- Left flank of a small quadcopter: covers the boards and shows lamps. x aft, y right, z up from the ground.
- Held by hexagon posts, 5 across flats, corners fore and aft, at (-54, -12.5), (-3.5, -12.5), (42, -10), z = 18 to 41. Pulls off by hand.
- A soft tail collar wraps the rear post over its whole height; ahead of x = 43 a window in it, z = 27.85 to 31.15, lets a hook reach the post.
- Decks: z = 9 ahead of x = -58.5, 18 behind; roof 41.
- A nose cheek's rear edge runs from (x, z) = (-84, 35) to (-93, 15).
- A board reaches y = -17.5 from x = -49.5 to -7.5.
- USB-C mouth: (-31, -18.2, 32.4).
- Motor leads leave below z = 22 near x = -48 and -8.
- A transmitter, x = 3 to 37, z = 18 to 32, needs air and a side plug.
- Straps under the roof, down to z = 39.8, at x = -23.5 and 13.5.
- Lamps in the nose, at mid-length and near the tail's top edge.
- Propellers sweep to y = -29 beside the nose and to y = -25 at x = 37.
- 4,000 a year.

Removal by hand calls for a tough, springy shell, so the panel is moulded in smoked polycarbonate with 1.5 mm walls.

Two clips on each of the front and middle posts, and a hook on the rear one, hold it without screws. A clip's mouth is 4.9 wide and springs over the hexagon's 5.8 corners, about 0.4 mm a side. The clips have draft, but the pockets for the hexagon's corners lie 0.46 mm behind the lips of the jaws and of the hook, and would lock on a plain core. Lifters in the mould must form these pockets and move along z by more than the clips' 3 mm height before the panel comes off.

The outer face stands at y = -20 along the wide board, which leaves 1 mm inside, and at -17.5 and -18.5 elsewhere. It leans in toward the roof. Round the USB socket it is recessed to -18.5, so the plug seats to within 0.3 mm of its full depth through a 10 x 4.2 opening.

The lower edge is notched to z = 22 for the motor leads and cut away beside the transmitter. The upper edge drops to 39.3 under the straps. Nine slots let the lamps shine out. Shallow facets, 0.4 deep, decorate the face and leave 1.1 mm of wall.

The model, in CadQuery:

```python
"""Left panel."""

import math
import cadquery as cq

PLATE_T = 3
ARM_T = 6
POST_H = 23
BOTTOM_Z = 6
ARM_Z = BOTTOM_Z + PLATE_T
MIDDLE_Z = ARM_Z + ARM_T
FLOOR_Z = MIDDLE_Z + PLATE_T
TOP_Z = FLOOR_Z + POST_H
FRONT_POST, MID_POST, REAR_POST = (-54, 12.5), (-3.5, 12.5), (42, 10)
POST_AF = 5
POST_R = POST_AF / math.sqrt(3)
PANEL_END = 37.5
PANEL_WALL, PANEL_NOSE_Y, PANEL_BULGE_Y, PANEL_TAIL_Y, PANEL_KNEE = 1.5, 17.5, 20, 18.5, FLOOR_Z + 9
PANEL_TOP, PANEL_SILL, PANEL_NOTCH, STRAP_NOTCH = TOP_Z - 0.1, FLOOR_Z + 0.1, FLOOR_Z + 4, TOP_Z - 1.7
PANEL = [(-83.8, PANEL_TOP), (-83.8, 35), (-92.8, 15), (-92.8, ARM_Z + 0.1), (-60, ARM_Z + 0.1), (-60, PANEL_SILL), (-54.5, PANEL_SILL),
         (-53, PANEL_NOTCH), (-41.5, PANEL_NOTCH), (-40, PANEL_SILL), (-17, PANEL_SILL), (-15, PANEL_NOTCH), (-2, PANEL_NOTCH),
         (0, PANEL_SILL), (2.5, PANEL_SILL), (2.5, 32), (4.5, 33.8), (33.5, 33.8), (33.5, PANEL_SILL), (PANEL_END, PANEL_SILL), (PANEL_END, PANEL_TOP),
         (20.5, PANEL_TOP), (19, STRAP_NOTCH), (8, STRAP_NOTCH), (6.5, PANEL_TOP), (-16.5, PANEL_TOP), (-18, STRAP_NOTCH), (-42, STRAP_NOTCH), (-42, PANEL_TOP)]
LIGHT_SLOTS = [[(-90, 18), (-88.5, 20), (-83, 20.3), (-84, 17.3), (-87.5, 16.3)],
               [(-82, 26.5), (-79.3, 32), (-76.5, 32), (-73.5, 36.8), (-71.7, 36.3), (-75.5, 29.5), (-78, 29.5), (-80, 25)],
               [(-78, 18), (-77.3, 19.5), (-72.5, 19.5), (-68, 15), (-69, 13.8), (-73.3, 18)],
               [(-65.8, 31.6), (-65.8, 33.1), (-61.3, 33.1), (-61.3, 31.6)], [(-65.8, 28.6), (-65.8, 30.1), (-61.3, 30.1), (-61.3, 28.6)],
               [(-43, 28.6), (-41.2, 32.5), (-39.8, 31.5), (-41.5, 28)], [(-19.6, 32), (-18.5, 33), (-13.5, 29.2), (-14.5, 28)],
               [(6.5, 38), (12.3, 37.4), (12.3, 35.9), (7.5, 35.9)], [(25, 37.4), (30.4, 38), (29.6, 35.9), (25, 35.9)]]
PANEL_FACETS = [[(-84.5, 34), (-84.5, 42), (-73, 42), (-73, 38.5), (-77.5, 34)], [(-82, 8), (-78.5, 16.5), (-74, 16.5), (-68, 10.5), (-68, 8)],
                [(-47.5, 23.3), (-38, 26.5), (-38, 23.3)], [(-26, 17), (-24, 21), (-18.5, 21), (-18.5, 17)], [(-36.8, 26.8), (-22, 26.8), (-13, 23.5), (-13, 23), (-36.8, 23)]]
FACET_DEEP = 0.4
CLIP_Z, HOOK_Z, CLIP_H, CLIP_WALL, CLIP_MOUTH = (24, 35), 28, 3, 1.2, 4.9
HOOK_BACK = [(PANEL_END, PANEL_TAIL_Y - PANEL_WALL / 2), (REAR_POST[0] + 0.5, REAR_POST[1] + POST_AF / 2 + CLIP_WALL)]
BOARD_T = 1.6
GROMMET_H = 8
GROMMET_FOOT = 3.2
ESC_Z = FLOOR_Z + GROMMET_FOOT
FC_Z = ESC_Z + GROMMET_H
FC_TOP = FC_Z + BOARD_T
USB_X = -31
USB_OPENING = (10, 4.2)
USB_Z = FC_TOP + 1.63


def outlines(plane, shapes):
    """The workplane with a closed outline drawn through each shape's corners."""
    for corners in shapes:
        plane = plane.polyline(corners).close()
    return plane


def side_view(y):
    """The plane at y on which sketches read (x, z); it faces left."""
    return cq.Workplane("XZ", origin=(0, y, 0))


def panel_form():
    """All that lies inside the right panel's outer face."""
    form = (
        cq.Workplane("XY")
        .polyline([(-130, -30), (-130, PANEL_NOSE_Y), (-66.5, PANEL_NOSE_Y), (-62, PANEL_BULGE_Y), (-2, PANEL_BULGE_Y), (2, PANEL_TAIL_Y), (75, PANEL_TAIL_Y), (75, -30)])
        .close()
        .extrude(75, both=True)
    )
    shoulder = (  # the shoulder leans in
        cq.Workplane("YZ")
        .polyline([(PANEL_BULGE_Y, PANEL_KNEE), (PANEL_TAIL_Y, TOP_Z), (PANEL_TAIL_Y, 80), (25, 80), (25, PANEL_KNEE)])
        .close()
        .extrude(140, both=True)
    )
    flare = 2 * 2 * math.tan(math.radians(50))
    recess = (  # recess of the service port
        cq.Workplane("XZ", origin=(-29.9, PANEL_TAIL_Y, 37.5))
        .rect(14.8, 17)
        .workplane(offset=-2)
        .rect(14.8 + flare, 17 + flare)
        .loft()
    )
    return form.cut(shoulder).cut(recess)


def panel_layer(shapes, outer, inner):
    """What of the side view's shapes lies between two depths under the panel's outer face."""
    form = panel_form()
    return (
        outlines(side_view(25), shapes)
        .extrude(15)
        .intersect(form.translate((0, -outer, 0)))
        .cut(form.translate((0, -inner, 0)))
    )


def make_right_panel():
    r, y = POST_R, FRONT_POST[1]
    jaw = [(r + CLIP_WALL + 0.15, 21), (r + CLIP_WALL, y - 2.4), (r + 0.3, y - 2.4), (CLIP_MOUTH / 2, y - 1.4), (CLIP_MOUTH / 2 - 0.15, 21)]
    jaws = [[(x + side * u, v) for u, v in jaw] for x in (FRONT_POST[0], MID_POST[0]) for side in (1, -1)]
    a, b = REAR_POST
    hook = [*HOOK_BACK, (HOOK_BACK[1][0], b), (a - CLIP_MOUTH / 2, b), (a - CLIP_MOUTH / 2, b - 1.4), (a - r - 0.3, b - 2.4), (a - r - CLIP_WALL, b - 2.4),
            (a - r - CLIP_WALL - 0.1, b + 2), (PANEL_END - 0.4, 15.3), (PANEL_END - 2, 16.9), (PANEL_END - 2, HOOK_BACK[0][1])]

    # the tail leg hooks round the rear standoff
    clips = cq.Workplane("XY", origin=(0, 0, HOOK_Z)).polyline(hook).close().extrude(CLIP_H)
    for z in CLIP_Z:
        clips = clips.union(outlines(cq.Workplane("XY", origin=(0, 0, z)), jaws).extrude(CLIP_H))
    posts = (
        cq.Workplane("XY")
        .pushPoints([FRONT_POST, MID_POST, REAR_POST])
        .polygon(6, 2 * (r + 0.02))
        .extrude(TOP_Z)
    )
    draft = outlines(
        cq.Workplane("YZ"),
        [[(b - 3, z + 0.2), (21, z), (21, z + CLIP_H), (b - 3, z + CLIP_H - 0.2)] for z in (*CLIP_Z, HOOK_Z)],
    ).extrude(70, both=True)
    clips = clips.cut(posts).intersect(draft).intersect(panel_form().translate((0, -PANEL_WALL / 2, 0)))

    return (
        panel_layer([PANEL], 0, PANEL_WALL)
        .union(clips)
        .cut(panel_layer(PANEL_FACETS, -1, FACET_DEEP))
        .cut(outlines(side_view(25), LIGHT_SLOTS).extrude(10))
    )


usb_opening = (
    cq.Workplane("XZ", origin=(USB_X, -15, USB_Z))
    .placeSketch(cq.Sketch().rect(*USB_OPENING).vertices().fillet(1.9))
    .extrude(10)
)

result = make_right_panel().mirror("XZ").cut(usb_opening)
```
